This deck closes a robot's drive bay and carries everything above. Datum: its centre; front is −y; sizes in mm.

Below: posts at (±105, ±95), each with two M6 threads 20 apart along y; guide shafts with M6 threads at (±143, ±45), each inside a spring pushing up with 90 N.

Above: posts at (±55, −65), two M6 threads 20 apart along x, and at (±162, 55), along y. One may press with 550 N when someone pushes the robot's head.

M4 fixings: spacers (0, −70), (±195, 30), (±30, 205); lidar bracket (±48, −160 ±18); partitions (±69, −98), (±208, 0); controller (66, −152), (162, −152).

Passing through: a 60 square lidar at (0, −160), 24 mm cable bundles at (±105, 42), a 12 mm pipe at (89, 68).

The shell around it is a rounded square, 468 wide and 508 across corners inside. Hands can reach the upper front edge. 300 a year.

Nearly everything here is a hole in a flat plate, so I laser-cut it from 5 mm S235 and drill the threads in a jig. Five millimetres gives an M4 screw seven turns, so the M4 fixings need no nuts.

The upper posts don't stand over the lower ones; the largest offset is 70 mm. There 550 N bends the plate with 38.5 N m. Over 100 mm of width less one countersink and the pipe's hole, which lies beside the post at (105, 95), that is about 129 MPa, a little over half of the steel's yield of 235 MPa.

The outline is 466 mm wide and 506 mm across the corners, about 1 mm clear of the shell all round. The lidar's opening is 63 mm square. Cable holes are 30 mm, for grommets, and the pipe's hole is 15 mm. Screws into the lower posts and guide shafts are countersunk. The upper rim is chamfered 0.4 mm for the hands that reach it, and the plate is powder coated.

The part in CadQuery (millimetres):

```python
"""Lower deck."""

import math
import cadquery as cq


def sin(angle):
    return math.sin(math.radians(angle))


def cos(angle):
    return math.cos(math.radians(angle))


def both(*points):
    """Each point and its mirror image in x."""
    return [(s * p[0], *p[1:]) for p in points for s in (1, -1)]


def four(x, y, y0=0):
    return both((x, y0 - y), (x, y0 + y))


EDGE_BREAK = 0.4  # on cut edges that a hand meets
BULGE, PLAN_ARC = 20, 15  # the base's corners stand this far outside its circle; half the angle of a side's arc
DECK = 5
CARRIER_X = 143
GUIDE_Y = 45
GROMMET = (30, 24, 37, 33)
RISERS = both((105, 42))
SPILL_AT = (89, 68)
SPILL_HOLE = 15
POST_W = 20
LOWER_POSTS = [(*p, 90) for p in four(105, 95)]
MIDDLE_POSTS = [*both((55, -65, 0)), *both((162, 55, 90))]
LOWER_DECK_HALF = 233
DECK_POSTS = [(0, -70), *both((195, 30), (30, 205))]
LIDAR_Y = -160
LIDAR_W = 60
LIDAR_SCREW = (48, 18)
GAP_WALL, GAP_WALL_FOOT, GAP_WALL_PITCH = ((34, -108), (229, 30)), 18, 170
CLEAR = {3: 3.4, 4: 4.5, 5: 5.5, 6: 6.6}  # clearance holes
SUNK = {4: 8.96, 6: 13.44}  # countersinks for ISO 10642


def plan_radii(half, bulge):
    """Radius of a side and of a corner of the base's outline."""
    step = bulge / ((math.sqrt(2) - 1) * sin(PLAN_ARC) + cos(PLAN_ARC) - 1)
    corner = half - step * (1 + sin(PLAN_ARC) - cos(PLAN_ARC))
    return corner + step, corner


def turned(point, angle):
    x, y = point
    return x * cos(angle) - y * sin(angle), x * sin(angle) + y * cos(angle)


def plan(half, bulge=BULGE):
    """The base's outline of eight tangent arcs; without bulge it is a circle."""
    side, tip = plan_radii(half, bulge)[0], (half + bulge) * cos(45)
    x, y = half - side * (1 - cos(PLAN_ARC)), side * sin(PLAN_ARC)
    outline = cq.Workplane("XY").moveTo(x, -y)
    for turn in (0, 90, 180, 270):
        outline = outline.threePointArc(turned((half, 0), turn), turned((x, y), turn))
        outline = outline.threePointArc(turned((tip, tip), turn), turned((y, x), turn))
    return outline.close()


GUIDES = four(CARRIER_X, GUIDE_Y)
LIDAR_HOLES = four(*LIDAR_SCREW, LIDAR_Y)
GAP_WALL_L = math.dist(*GAP_WALL)
GAP_WALL_ANGLE = math.degrees(math.asin((GAP_WALL[1][1] - GAP_WALL[0][1]) / GAP_WALL_L))
GAP_WALL_MID = ((GAP_WALL[0][0] + GAP_WALL[1][0]) / 2, (GAP_WALL[0][1] + GAP_WALL[1][1]) / 2)
GAP_WALL_SCREWS = both(*[
    (GAP_WALL_MID[0] + x, GAP_WALL_MID[1] + y)
    for x, y in [turned(p, GAP_WALL_ANGLE) for p in both((GAP_WALL_PITCH / 2, 6 - GAP_WALL_FOOT))]
])
SONAR_AT, SONAR_SCREW_X = (114, -152), 48
SONAR_SCREWS = [(SONAR_AT[0] + s * SONAR_SCREW_X, SONAR_AT[1]) for s in (1, -1)]


def post_holes(posts):
    return [(x + s * POST_W / 2 * cos(turn), y + s * POST_W / 2 * sin(turn)) for x, y, turn in posts for s in (1, -1)]


LOWER_DECK_TAPS = {4: [*DECK_POSTS, *LIDAR_HOLES, *GAP_WALL_SCREWS, *SONAR_SCREWS]}

deck = plan(LOWER_DECK_HALF).extrude(DECK)
deck = deck.faces(">Z").edges().chamfer(EDGE_BREAK)  # hands can reach it at the front

lidar_opening = (
    cq.Workplane("XY")
    .center(0, LIDAR_Y)
    .rect(LIDAR_W + 3, LIDAR_W + 3)
    .extrude(DECK)
    .edges("|Z")
    .fillet(4)
)
deck = deck.cut(lidar_opening)

for d, places in (
    *LOWER_DECK_TAPS.items(),
    (CLEAR[6], post_holes(MIDDLE_POSTS)),
    (GROMMET[0], RISERS),
    (SPILL_HOLE, [SPILL_AT]),
):
    deck = deck.faces(">Z").workplane(origin=(0, 0, DECK)).pushPoints(places).hole(d)

deck = (
    deck.faces(">Z")
    .workplane(origin=(0, 0, DECK))
    .pushPoints([*GUIDES, *post_holes(LOWER_POSTS)])
    .cskHole(CLEAR[6], SUNK[6], 90)
)

result = deck
```
